- Keeps four 5 mm leads off a fast hollow shaft as they pass through a robot's forearm joint.
- Datum: floor of a recess in the forearm's ring, 46 mm wide and 6 mm deep, with a 34.2 mm hole through it.
- The forearm closes the recess, leaving a 40 mm opening and 0.3 mm of end play.
- Behind the ring, the shaft and its pulley have a 36 mm bore and turn at up to 1,900 rpm. The last screw heads on the pulley end 100.5 mm behind the datum.
- The part turns with the forearm, so the leads twist ±170° inside it.
- 120 a year.

The leads rub on this part at every turn of the joint, so it is acetal: slippery, and kind to cable jackets. It is turned from bar in light cuts, because the wall is only 2.5 mm.

Outside, the tube is 34 mm, which leaves 1 mm all round to the spinning 36 mm bore while the tube sits true. The 0.3 mm of end play lets the 45.8 mm flange tip, which swings the tube by 0.3 / 45.8 x 96.5 = 0.6 mm at the pulley's far end, 96.5 mm behind the datum. With 0.1 mm of side play in the ring's hole, about 0.3 mm is left there, so the tube still clears. Inside it is 29 mm. Four 5 mm leads make a bundle of about 12 mm, so they can twist freely.

A flange, 45.8 mm wide and 6 mm thick, drops into the recess. The forearm's 40 mm opening traps it, and no screw is needed.

The tube runs 110 mm back and ends 9.5 mm beyond the pulley's screw heads, so a slack lead cannot touch them. Both mouths are rounded on the inside, to 4 mm at the flange and 1.5 mm at the thin end.

The part in CadQuery (millimetres):

```python
"""J4 cable tube."""

import cadquery as cq

J4_TUBE_L = 110  # it ends 9.5 past the heads of the pulley's screws, with a rounded mouth

result = (
    cq.Workplane("XZ")
    .moveTo(14.5 + 1.5, -J4_TUBE_L)
    .lineTo(16.5, -J4_TUBE_L)
    .lineTo(17, 0.5 - J4_TUBE_L)
    .lineTo(17, 0)
    .lineTo(22.9, 0)
    .lineTo(22.9, 6)
    .lineTo(14.5 + 4, 6)
    .tangentArcPoint((-4, -4))
    .lineTo(14.5, 1.5 - J4_TUBE_L)
    .tangentArcPoint((1.5, -1.5))
    .close()
    .revolve(360, (0, 0), (0, 1))
)
```
